A rack drive's pinion shaft runs in two ball bearings, which need a common seat in the drive's aluminium case. 120 are needed a year.

Datum: the inside of the case's floor, which is 10 mm thick, with a 54 mm bore and four M5 threads on a 67 mm circle. Up is into the case.

- Bearings: 42 mm outside, 12 wide. The upper one's top is at +8, the lower one's bottom at -40, with a 24 mm spacer ring between.
- A flat ring clamps the upper bearing from above, under the same four screws.
- A pulley turns above: its hub, 44 mm across, begins at +13, its web at +24. The pinion's back is at -44.4.
- Below the floor it passes through a 60 mm hole and shifts 1.5 mm each way when the mesh is set.
- Radial load: 3.3 kN on the lower bearing, 2 kN on the upper.

Every surface that matters is round and on one axis, so the housing is turned from C45 bar. Both bearings sit in one straight bore, cut in a single set-up, which keeps them in line. At 41.99 mm it grips the rings lightly.

The barrel is 53.97 mm across, a close fit in the case's bore, and leaves a 6 mm wall round the bearings. In the 60 mm hole it has 3 mm all round, twice what the mesh setting needs.

At the bottom a 2 mm lip with a 37 mm bore holds the lower outer ring. It ends at -42, so 2.4 mm remain to the pinion.

The flange is 80 mm across and 7.7 thick. The four M5 screws hold ring, housing and case floor at once.

The flange's top lies 0.3 mm below the upper bearing's nominal top, 47.7 mm above the lip's seat. A flange level with the bearing wouldn't surely let the ring clamp it: each bearing may be 0.12 mm under its nominal width, so the ring could rest on the flange and leave the two loose by up to 0.24 mm. With that depth and the spacer each held within 0.02 mm, the bearing always stands at least 0.02 mm proud, and the ring bends a little as the screws draw it down.

The part in CadQuery (millimetres):

```python
"""Bearing housing. z = 0 is the underside of the case's floor, 10 below the brief's datum; up is the same."""

import math
import cadquery as cq

BEARING_D = 42
BEARING_W = 12
BEARING_Z = (-30, 6)
PRESS = 0.01  # M7 seat
BEARING_SEAT_D = BEARING_D - PRESS
OUTER_LAND_D = 37
HOUSING_D = 54
HOUSING_FLANGE_D = 80
HOUSING_LIP = 2
HOUSING_PCD = 67
CLAMP_GAP = 0.3  # from the flange's top up to the bearing's, as each bearing may be 0.12 narrow; hold the seat's depth of 47.7 within 0.02
HOUSING_TOP = BEARING_Z[1] + BEARING_W - CLAMP_GAP
CASE_FLOOR = 10
THREADS = {3: (0.5, 2.5, 3.4, 6.5), 4: (0.7, 3.3, 4.5, 8), 5: (0.8, 4.2, 5.5, 10), 6: (1, 5, 6.6, 11), 8: (1.25, 6.8, 9, 15), 10: (1.5, 8.5, 11, 18)}
LEAD_IN, FIT = 0.5, 0.03


def ring(pcd, count=4):
    """Places on a bolt circle, half a step off the x axis."""
    return [(pcd / 2 * math.cos(a), pcd / 2 * math.sin(a)) for a in ((k + 0.5) * 2 * math.pi / count for k in range(count))]


def turned(corners):
    """Revolves (radius, z) corners about z."""
    return cq.Workplane("XZ").polyline(corners).close().revolve(360, (0, 0, 0), (0, 1, 0))


def housing_profile():
    """Outside from the lip to the flange, then inside from the flange to the lip."""
    low, barrel, flange, bore, c = BEARING_Z[0] - HOUSING_LIP, (HOUSING_D - FIT) / 2, HOUSING_FLANGE_D / 2, BEARING_SEAT_D / 2, LEAD_IN
    return ([(barrel - 2 * c, low), (barrel, low + 2 * c), (barrel, CASE_FLOOR), (flange, CASE_FLOOR), (flange, HOUSING_TOP - c), (flange - c, HOUSING_TOP)],
            [(bore + c, HOUSING_TOP), (bore, HOUSING_TOP - c), (bore, BEARING_Z[0]), (OUTER_LAND_D / 2, BEARING_Z[0]), (OUTER_LAND_D / 2, low)])


outside, inside = housing_profile()
result = (
    turned(outside + inside)
    .faces(">Z")
    .workplane(origin=(0, 0, HOUSING_TOP))
    .pushPoints(ring(HOUSING_PCD))
    .hole(THREADS[5][2])
)
```
